A sprung slider that clamps the plate in a plate reader runs in an open groove on top of the plate carrier, and something must keep slider and spring from rising out of it. From the plate's centre (x right, y rearward), the groove is 12.2 mm wide about x -61 and ends at y 146, the carrier's left edge is at x -70, and M3 threads wait at (-49, 95) and (-49, 150); slider and spring lie 0.2 mm below the carrier's top, and the 93 mm long slider has its tail at y 132 and moves back 5 mm. The spring's 6 N and the pin that pushes against it act about 8.5 mm apart in height, which tips the tail upward; stacker parts pass 2 mm above the carrier as far back as y 28.5, the surface is wiped with 70% ethanol, and 200 a year are needed.

The load is small: 6 N x 8.5 mm over the slider's 93 mm lifts the tail with 0.55 N. A flat lid of 1 mm sheet is enough, laser cut from stainless steel 304, which stands ethanol without a coating. Tumbling takes off the burrs that could catch the slider.

Beside the groove only 2.9 mm of carrier is left on the outside, so both 3.4 mm screw holes are on the inner side and the lid reaches 12 mm across to the slider's middle. That gives 0.55 x 12 = 6.6 N mm. Even a strip 12 mm wide, with a section modulus of 2 mm³, sees only about 3 MPa.

The lid is 27 x 75 mm. It runs from y 85 to 160, past the end of the groove, so tail and spring stay covered through the whole stroke. Its front edge keeps 56.5 mm behind the stacker's low parts, and the screw heads therefore have room.

The model, in CadQuery:

```python
"""Pusher cover."""

import cadquery as cq

CLEAR = {3: 3.4, 4: 4.5, 5: 5.5}
PUSHER_SCREWS = [(-49, 95), (-49, 150)]


cover = (
    cq.Workplane("XY")
    .box(27, 75, 1, centered=False)
    .translate((-70, 85, 0))
    .edges("|Z")
    .fillet(2)
)
cover = cover.cut(
    cq.Workplane("XY").pushPoints(PUSHER_SCREWS).circle(CLEAR[3] / 2).extrude(1)
)

result = cover
```
